This piece carries the elbow torque of a robot arm, up to 204 N m in both directions, from a reducer into one ear of a fork. The reducer's output face is z = 0, positive outward. It has a Ø65 bore, open 5.5 mm deep, and sixteen M4 threads on Ø77, 8.8 deep; its output is Ø85 across.

The ear is aluminium, 12.5 thick, with a Ø85 bore. Its outer seat is at z = 15 and has twelve M4 threads on Ø94 and a spot face of Ø103. The motor's hollow shaft ends at z = 0 with a Ø27 nose, where a seal of 27 x 35 x 4 must keep the reducer's grease in. When the arm is put together, the link with the reducer already hangs between the ears, so this piece has to go in from outside. We make 80 a year.

It has to enter through the ear, so everything that passes the bore stays within Ø85, and a Ø101 flange, 8 thick, lands on the outer seat. Both rings of screws can then be driven from outside.

The torque goes through friction. With 4 kN in each M4 screw and a coefficient of 0.15, sixteen on Ø77 hold about 370 N m and twelve on Ø94 about 340, both well over 204. The sixteen holes leave only 1.7 mm of wall outside them, so I use C45 and not aluminium.

Two pilots would fight each other if both were tight. The one in the reducer is Ø64.98 and centres the hub; the body has 0.12 mm of play in the ear. I turn both in one chucking, and the bolt circles follow on the mill. The seal sits in a Ø35 recess inside the pilot. Beyond it the bore narrows to Ø29 round the nose, and then opens to Ø62 to save weight.

The part in FreeCAD (millimetres):

```python
"""Elbow hub."""

import math

import FreeCAD as App
import Part
from FreeCAD import Vector

Z = Vector(0, 0, 1)
CLEARANCE = {4: 4.5}
LEAD_IN = 0.5  # chamfer on bores, spigots and shaft ends
CLOSE = 0.02  # play of a locating spigot
EASY = 0.12  # play of a motor's flange or a fork's hub in its bore; their pilots centre them on the reducer


def circle_of(d, count, first=0.0):
    """Places at even steps round a circle of diameter d."""
    return [(d / 2 * math.cos(a), d / 2 * math.sin(a)) for a in (math.radians(first + 360 * k / count) for k in range(count))]


def half_section(outside, inside, edge=LEAD_IN):
    """The (radius, z) corners of a turned shape, anticlockwise, with its outer edges chamfered."""
    points = [Vector(d / 2, 0, z) for d, a, b in outside for z in (a, b)]
    points += [Vector(d / 2, 0, z) for d, a, b in reversed(inside) for z in (b, a)]
    out = []
    for a, p, b in zip(points[-1:] + points[:-1], points, points[1:] + points[:1]):
        u, v = a - p, b - p
        if v.x * u.z - v.z * u.x > 0:
            out += [p + u * (edge / u.Length), p + v * (edge / v.Length)]
        else:
            out.append(p)
    return out


SEALS = {27: (35, 4)}  # outside and width of a shaft seal, by its shaft
LAND = 3  # a shaft's ends are so much thinner than its journals: the encoder's disc sits on one, a seal runs on the other
HUB_PILOT = 5  # an output hub reaches so far into the circular spline
HUB_FLANGE, HUB_REACH = 8, 15

# the reducer, size 25
output, out_pcd, out_m = 85, 77, 4
pilot, shaft = 65, 30

# the elbow hub
flange, pcd, m, relief = 101, 94, 4, 62

land, top = shaft - LAND, HUB_REACH + HUB_FLANGE
seal, width = SEALS[land]

# steps along z: (diameter, from, to)
outside = [
    (pilot - CLOSE, -HUB_PILOT, 0),
    (output - EASY, 0, HUB_REACH),
    (flange, HUB_REACH, top),
]
inside = [
    (seal, -HUB_PILOT, width - HUB_PILOT),
    (land + 2, width - HUB_PILOT, 4),
    (relief, 4, top),
]

points = half_section(outside, inside)
half = Part.Face(Part.makePolygon(points + points[:1]))
piece = half.revolve(Vector(0, 0, 0), Z, 360)

holes = []
for x, y in circle_of(pcd, 12, 15):
    holes.append(Part.makeCylinder(CLEARANCE[m] / 2, HUB_FLANGE + 2, Vector(x, y, HUB_REACH - 1)))
for x, y in circle_of(out_pcd, 16, 11.25):
    holes.append(Part.makeCylinder(CLEARANCE[out_m] / 2, top + 2, Vector(x, y, -1)))

result = piece.cut(holes)
Part.show(result)
```
